A cart has a lamp on each side that staff slide outward by hand. Each 2.3 kg lamp carriage hangs on two arms; please design the arm.

Measure x outward from the cart's centre plane. A fixed post holds two acetal guides, one above the arm and one at its side. They lie at x 204 to 260 and fit the 8.2 mm T-slot of common 30 mm profile. The opposite lamp's arm lies in the same line, so yours must stay outside x = 5 when pushed in. The outer end may then reach x = 290.

The lamp must move out by at least 170 mm and stop positively at both ends, without falling out. The lamp's rail, also 30 mm profile, joins the arm at x 235. Disinfectant is wiped over everything. 200 a year.

The guides ask for a T-slot, so the arm is itself a length of 30 mm slotted profile, 6063, sawn and anodised. The slots are the running track, and they also take the bracket to the lamp's rail. Nothing needs machining along its length.

Pushed in, it runs from x 15 to 260. Its outer end is then level with the guides' outer ends. Its travel is its length less the guide's: 245 − 56 = 189 mm.

The stops are end caps that close the slots. They take every careless pull, so they are screwed on and not just pressed in. Both ends of the 6.8 mm core are tapped M8, 22 mm deep, for a countersunk screw through each cap.

With a 6 mm cap the inner end stands at x 9, so the two opposite arms stay 18 mm apart.

CAD program (CadQuery, mm):

```python
"""Arm. z runs outward along it from its sawn inner end, which stands at x 15 when the arm is pushed in."""

import cadquery as cq

BAR, SLOT, LIP, SLOT_ROOM, SLOT_DEPTH, CORE_BORE, CORNER_BORE, BAR_R = 30, 8.2, 2.2, 16.5, 9, 6.8, 4.2, 2
CORNER_AT = 11.4
CORE_THREAD = 22
HALF = BAR / 2
ARM_L = 245

half_slot = [(HALF + 1, SLOT / 2), (HALF - LIP, SLOT / 2), (HALF - LIP, SLOT_ROOM / 2), (HALF - 4.5, SLOT_ROOM / 2), (HALF - SLOT_DEPTH, 3.75)]
slot = cq.Workplane("XY").polyline(half_slot + [(x, -y) for x, y in half_slot[::-1]]).close().extrude(ARM_L)

bar = cq.Workplane("XY").box(BAR, BAR, ARM_L, centered=(True, True, False)).edges("|Z").fillet(BAR_R)
for angle in (0, 90, 180, 270):
    bar = bar.cut(slot.rotate((0, 0, 0), (0, 0, 1), angle))

bar = (
    bar.faces(">Z").workplane(origin=(0, 0, 0))
    .hole(CORE_BORE)
    .faces(">Z").workplane(origin=(0, 0, 0))
    .rarray(2 * CORNER_AT, 2 * CORNER_AT, 2, 2)
    .hole(CORNER_BORE)
)
for end in ("<Z", ">Z"):
    bar = bar.faces(end).workplane(origin=(0, 0, 0)).hole(8, CORE_THREAD)

result = bar
```
